Two opposed jaws under the nose of an automatic screwdriver hold an M5 x 10 screw with a 9.5 mm head until the bit pushes it through with 40 to 49 N, 360 times an hour; we need 80 jaws a year. Measured from the screw's axis and the jaw's 3 mm pivot pin, 11.5 mm out, the nose offers a slot 14.2 mm wide with its floor 7 mm out, ends 10 mm below the pin, delivers screws through a 10 mm channel, and pushes the jaw outward with 11 N from a 4 mm spring 7.5 mm above the pin. The brake disc's face lies 40 mm below the pin, a 17 mm axle stands 13 mm above it with its axis 22 mm from the screw's, and the shank must be in its hole before the jaws let go.

Steel heads slide through all day, so the jaw is milled from 42CrMo4, then hardened and plated.

Its half of the 10 mm channel ends in a 45 degree ramp, 2.4 mm deep. The closed pair leaves 2 × 2.6 = 5.2 mm for the shank, and the head waits on the ramp. The tip runs 2 mm over the disc and the shank stands 5.5 mm out of it, so the screw is 3.5 mm into its hole before anything opens.

To pass the head, each jaw moves 2.15 mm at 35.7 mm below the pin, about 3.5 degrees. The spring resists with some 11 × 7.5 / 35.7 = 2.3 N there, little against the bit's 40 N. A 1.5 mm relief above the pin stops the jaw at 8 degrees.

The outside tapers from 16 mm to 5 mm at the tip. Level with the axle's end it reaches 11.3 mm when a head passes; the axle begins at 13.5 mm.

The model, in CadQuery:

```python
"""Jaw. x counts from the screw's axis, and z upward from a level 34 below the pivot pin."""

import cadquery as cq

NOSE_Z = (24, 46, 60)
NOSE_W = 32
NOSE_WALL = 7
CHANNEL_D = 10
JAW_T = 14
JAW_PIVOT = (11.5, 34)
JAW_TOP = 45
JAW_TIP = -4
JAW_SEAT = 0.7
JAW_RAMP = 2.4
JAW_PIN = 3
JAW_SPRING = (4, 41.5, 6.2, 13)


def outline(corners, thickness):
    """A plate through the corners, centred on XZ; a third figure rounds that corner."""
    plate = cq.Workplane("XZ").polyline([c[:2] for c in corners]).close().extrude(thickness / 2, both=True)
    for c in corners:
        if len(c) > 2:
            plate = plate.edges("|Y").edges(cq.selectors.NearestToPointSelector((c[0], 0, c[1]))).fillet(c[2])
    return plate


def make_jaw():
    face, shoulder, back = 0.1, NOSE_Z[0] - 1.5, NOSE_W / 2
    jaw = outline([(face, JAW_TIP), (5, JAW_TIP), (back, 22, 20), (back, JAW_TOP, 2), (8.5, JAW_TOP), (8.5, 30, 3), (NOSE_WALL, 27), (NOSE_WALL, shoulder, 1.7), (face, shoulder)], JAW_T)
    jaw = jaw.cut(cq.Workplane("XY", origin=(0, 0, JAW_SEAT)).circle(CHANNEL_D / 2).extrude(shoulder - JAW_SEAT))
    channel = cq.Face.makeFromWires(cq.Wire.makeCircle(CHANNEL_D / 2, cq.Vector(0, 0, JAW_SEAT), cq.Vector(0, 0, 1)))
    # The screw's head waits on this 45 degree ramp and cams the jaw aside; its shank stands 5.5 out of the tip, and is in its hole before the jaws open.
    ramp = cq.Solid.extrudeLinear(channel, cq.Vector(-JAW_RAMP, 0, -JAW_RAMP))
    jaw = jaw.cut(cq.Workplane(obj=ramp))
    jaw = jaw.cut(cq.Workplane("XY", origin=(-JAW_RAMP, 0, JAW_TIP)).circle(CHANNEL_D / 2).extrude(JAW_SEAT - JAW_RAMP - JAW_TIP))
    jaw = jaw.cut(cq.Workplane("XZ").center(*JAW_PIVOT).circle((JAW_PIN + 0.1) / 2).extrude(JAW_T / 2, both=True))
    jaw = jaw.cut(cq.Workplane("YZ", origin=(JAW_SPRING[3], 0, JAW_SPRING[1])).circle((JAW_SPRING[0] + 0.4) / 2).extrude(-6))
    return jaw


result = make_jaw()
```
